We need a housing for one pivot bearing of a space docking arm, one a year. It also carries the arm's end stop. Heights are from its seat on the shoulder's side plate.

The plate has a 135 mm pilot, 2 high, in a 168 mm round recess. From behind come eight M6 screws and four 8 mm dowels on a 151 mm circle. The bearing is 65 x 90 x 13 and lies from 52 to 65. A disc spring under it, 74 x 89.6 and 2.5 high when fitted, pushes its outer ring outward with 3 kN. That ring must stay free to slide down to -20 °C. A 65 mm steel journal passes through the bearing and ends at 46.

The stop is a yoke with a 106 mm bore. It sits at 54, with six M6 screws and six 8 mm dowels on a 148 mm circle, and brings in up to 1,400 N m. This comes from a buffer 180 mm off the axis, so 7.8 kN pushes the yoke sideways. The yoke's dowel holes are 8.03 mm. Each set of holes is evenly spaced. Seen from outside and counted anticlockwise from the level line to the shoulder's rear, the plate's screws start at 22.5° and its dowels at 45°, the yoke's screws at 27° and its dowels at 57°. The fork's face sweeps past at 70.

Everything here is round about one axis, so I turn it from a ring of 6061-T6 and then drill it from both ends.

The bearing seat is 90.05 mm. Aluminium shrinks about 0.047 mm more than the steel ring in 40 K, so the ring still slides at -20 °C. Only 0.003 mm is left then, so the seat must be turned to between 90.05 and 90.07 mm, never less. A 4 mm lip with a 70 mm bore carries the disc spring and clears the 65 mm journal.

The outside is 166 mm, which leaves 1 mm all round in the recess. A boss of 105.95 mm rises above the stop's seat. It centres the yoke, but has 0.025 mm of play all round. The dowels have 0.015 mm in the yoke, so they take its side force. The boss ends at 68, so 2 mm remain to the fork.

Dowels carry the stop's torque. The six upper ones take 1,400 / (6 x 0.074) = 3.2 kN each, and 7.8 / 6 = 1.3 kN of side force. That is up to 4.5 kN, or 56 MPa on 10 mm of hole. The bearing pushes the housing back with about the same side force, so the four lower ones take the torque alone: 4.6 kN each, or 48 MPa on 12 mm. Both are low for this alloy, so no steel inserts are needed.

The model, in CadQuery:

```python
"""Far pivot housing: of the arm's two, the one that carries the stop.

z runs outward along the pivot's axis; the seat on the side plate is at z = 92.
"""

from math import cos, radians, sin
import cadquery as cq

PITCH = {3: 0.5, 4: 0.7, 5: 0.8, 6: 1, 8: 1.25, 10: 1.5, 12: 1.75}  # ISO 261 coarse
LEAD_IN = 0.5
SLIP = 0.05  # play on the diameter: added to the bore and the bearing seat, taken off the boss
PRESS = 0.02
CHEEK_IN = 162
FORK_GAP = 2
PLATE_FLOOR = 92
HOUSING_R = 83
HOUSING_TOP = 146
HOUSING_BOSS_R = 53
HOUSING_BOLT_R = 75.5
PIVOT_BEARING, PIVOT_BEARING_Z = (65, 90, 13), 144  # 71913
PIVOT_LIP = (35, 4)
PIVOT_SPACER_T = 2.5
SHOULDER_STOP_BOLT_R = 74
SPLINE_R = 67.5
UP, DOWN = 1, -1


def polar(r, angle):
    return r * cos(radians(angle)), r * sin(radians(angle))


def ring(r, count, start=0):
    return [polar(r, start + 360 * k / count) for k in range(count)]


HOUSING_SCREWS, HOUSING_DOWELS = ring(HOUSING_BOLT_R, 8, 22.5), ring(HOUSING_BOLT_R, 4, 45)
SHOULDER_STOP_SCREWS, SHOULDER_STOP_DOWELS = ring(SHOULDER_STOP_BOLT_R, 6, 27), ring(SHOULDER_STOP_BOLT_R, 6, 57)


def holes(z, places, diameter, depth, way):
    """Cutters for blind holes that run UP or DOWN from height z."""
    return cq.Workplane("XY", origin=(0, 0, z)).pushPoints(places).circle(diameter / 2).extrude(way * depth)


def tapped(z, places, size, depth, way):
    """Blind tapped holes: the thread, and the tap drill beyond it."""
    drill = holes(z, places, size - PITCH[size], depth + 2 * PITCH[size], way)
    return holes(z, places, size, depth, way).union(drill)


HOUSING_END, PIVOT_SEAT_Z = CHEEK_IN - FORK_GAP, PIVOT_BEARING_Z - PIVOT_SPACER_T

# the bearing's outer ring slides in its seat down to -20 C
bore, seat, lip_r, ceiling = SPLINE_R + SLIP / 2, (PIVOT_BEARING[1] + SLIP) / 2, PIVOT_LIP[0], PIVOT_SEAT_Z - PIVOT_LIP[1]
boss = HOUSING_BOSS_R - SLIP / 2
housing = (
    cq.Workplane("XZ")
    .polyline([
        (bore, PLATE_FLOOR + LEAD_IN),
        (bore + LEAD_IN, PLATE_FLOOR),
        (HOUSING_R, PLATE_FLOOR),
        (HOUSING_R, HOUSING_TOP - 1),
        (HOUSING_R - 1, HOUSING_TOP),
        (boss, HOUSING_TOP),
        (boss, HOUSING_END - LEAD_IN),
        (boss - LEAD_IN, HOUSING_END),
        (seat + LEAD_IN, HOUSING_END),
        (seat, HOUSING_END - LEAD_IN),
        (seat, PIVOT_SEAT_Z),
        (lip_r, PIVOT_SEAT_Z),
        (lip_r, ceiling),
        (bore, ceiling),
    ])
    .close()
    .revolve(360, (0, 0, 0), (0, 1, 0))
    .cut(tapped(PLATE_FLOOR, HOUSING_SCREWS, 6, 14, UP))
    .cut(holes(PLATE_FLOOR, HOUSING_DOWELS, 8 - PRESS, 12, UP))
    # carries the shoulder's stop on its boss
    .cut(tapped(HOUSING_TOP, SHOULDER_STOP_SCREWS, 6, 14, DOWN))
    .cut(holes(HOUSING_TOP, SHOULDER_STOP_DOWELS, 8 - PRESS, 10, DOWN))
)

result = housing
```
